An aluminium tube block is held on its heating plate by magnets, and aluminium gives them nothing to pull on. Provide the counterpart in the block's underside.
- Magnet: pot type, 13 mm across, 40 N in direct contact. About 23 N is wanted from each, across a gap of 0.2 mm.
- Position: magnet and counterpart can be 0.2 mm off centre.
- Room in the block: 16 mm across and 2.5 mm deep, because tube wells begin above. It must stay in place and lie just under the surface, so that the block's own face makes contact.
- The block is washed in soapy water, and runs from 0 to 100 °C.
- Four per block; 8,000 a year.

The part has to be magnetic and must not rust when the block is washed. Stainless steel 430 is both; the common austenitic grades would hardly be attracted.

A plain disc does the job, blanked from 2 mm sheet. That is close to the thickest that fits: with 2.5 mm of depth, it leaves room for adhesive and for setting the disc slightly below the block's face. The diameter is 15 mm, so it laps the 13 mm magnet by 1 mm all round and still covers the pot's rim when the two are 0.2 mm off centre.

Tumbling takes off the burr, which could otherwise stand above the contact face. It has no top or bottom, so it can't be fitted the wrong way up. The pull across the gap is to be measured on the first parts.

The model, in CadQuery:

```python
"""Keeper."""

import cadquery as cq

KEEPER_D = 15
KEEPER_T = 2

result = cq.Workplane("XY").circle(KEEPER_D / 2).extrude(KEEPER_T)
```
